Across the front half of a delivery robot runs a dark window band that hides its sensors and shows its lights. It belongs inside a lower cover of 247 mm inside radius, whose top edge is 276 mm above the floor but dips to 230 mm in the middle and regains its height about 56 degrees to each side. A fixed upper cover starts at 298 mm, while band and lower cover move 2.5 mm as a bumper. Behind it, a laser scanner centred 202 mm in front of the drum's axis scans at 267 mm and needs a clear half-circle ahead. Eighteen 7 mm light lenses stand 289 mm high, one every 10 degrees, and two 16 mm ultrasonic sensors sit at ±14 degrees, 248 mm high.

Tinted polycarbonate, 2 mm thick, bends to this radius and stands knocks. I cut the outline and openings flat with a router, as a laser chars polycarbonate of this thickness, and then bend it hot over a simple round former, so no injection mould is needed.

The strip runs round nearly the whole half-drum from 268 to 296.5 mm. It laps 8 mm behind the lower cover for cement and stops 1.5 mm below the upper one, so the bumper can move without rubbing. In the middle, an apron 112 degrees wide goes down to 222 mm, again 8 mm below the cover's lowest edge.

The scanner gets an open slot, 12 mm high, so its beam crosses no plastic. The slot spans 36 degrees each way about the drum's axis. Its ends then lie 199 mm forward, just behind the scanner's centre, which gives the half-circle. Light holes are 7.5 mm for the 7 mm lenses. The sensor holes are 16 mm, and 5 mm of sheet remains between them and the slot.

The part in build123d (millimetres):

```python
"""Front band."""

import math
from build123d import *

DRUM_R = 250
SHELL_T = 3
INNER_R = DRUM_R - SHELL_T
BAND_Z0, BAND_Z1 = 276, 298  # the dark band between the shells
LOWER_SEAM = 1
DIP_Z = 230
BAND_T, BAND_LAP, BAND_GAP = 2, 8, 1.5  # bonded in the lower shell, and free under the upper one
APRON_ANGLE = 56  # half of the band's deep part
SCAN_Z, SLOT_H, SLOT_ANGLE = 267, 12, 36  # scanner slot
LIGHT_Z, LIGHT_PITCH, LIGHT_COUNT, LIGHT_D = 289, 10, 18, 7  # points in each half of the band
LIGHT_HOLE = LIGHT_D + 0.5
SONAR_D = 16
FRONT_SONAR = (14, 248)
SIDES = (-1, 1)


def polar(r, angle):
    return r * math.cos(math.radians(angle)), r * math.sin(math.radians(angle))


def radial(angle, r, z):
    """A plane that faces out of the drum."""
    return Plane((*polar(r, angle), z), x_dir=(*polar(1, angle + 90), 0), z_dir=(*polar(1, angle), 0))


LIGHT_ANGLES = [(k - (LIGHT_COUNT - 1) / 2) * LIGHT_PITCH for k in range(LIGHT_COUNT)]


def turned(profile, degrees=360, edge=0):
    """A body about z from its (r, z) outline, centred on +x if it is a sector."""
    with BuildPart() as body:
        with BuildSketch(Plane((0, 0, 0), x_dir=(*polar(1, -degrees / 2), 0), z_dir=(*polar(1, -degrees / 2 - 90), 0))) as section:
            Polygon(*profile, align=None)
            if edge:
                fillet(section.vertices().group_by(Axis.X)[-1], edge)
        revolve(axis=Axis.Z, revolution_arc=degrees)
    return body.part


def hoop(r0, r1, z0, z1, degrees=360):
    return turned([(r0, z0), (r1, z0), (r1, z1), (r0, z1)], degrees)


BAND_ANGLE = 180 - math.degrees(LOWER_SEAM / INNER_R)


def make_rear_band():
    with BuildPart() as band:
        add(hoop(INNER_R - BAND_T, INNER_R, BAND_Z0 - BAND_LAP, BAND_Z1 - BAND_GAP, BAND_ANGLE))
        with Locations(*[radial(a, INNER_R, LIGHT_Z) for a in LIGHT_ANGLES]):
            Cylinder(LIGHT_HOLE / 2, 4 * BAND_T, mode=Mode.SUBTRACT)
    return band.part


with BuildPart() as band:
    add(make_rear_band())
    add(hoop(INNER_R - BAND_T, INNER_R, DIP_Z - BAND_LAP, BAND_Z0 - BAND_LAP, 2 * APRON_ANGLE))
    add(hoop(INNER_R - 2 * BAND_T, DRUM_R, SCAN_Z - SLOT_H / 2, SCAN_Z + SLOT_H / 2, 2 * SLOT_ANGLE), mode=Mode.SUBTRACT)
    with Locations(*[radial(j * FRONT_SONAR[0], INNER_R, FRONT_SONAR[1]) for j in SIDES]):
        Cylinder(SONAR_D / 2, 4 * BAND_T, mode=Mode.SUBTRACT)

result = band.part
```
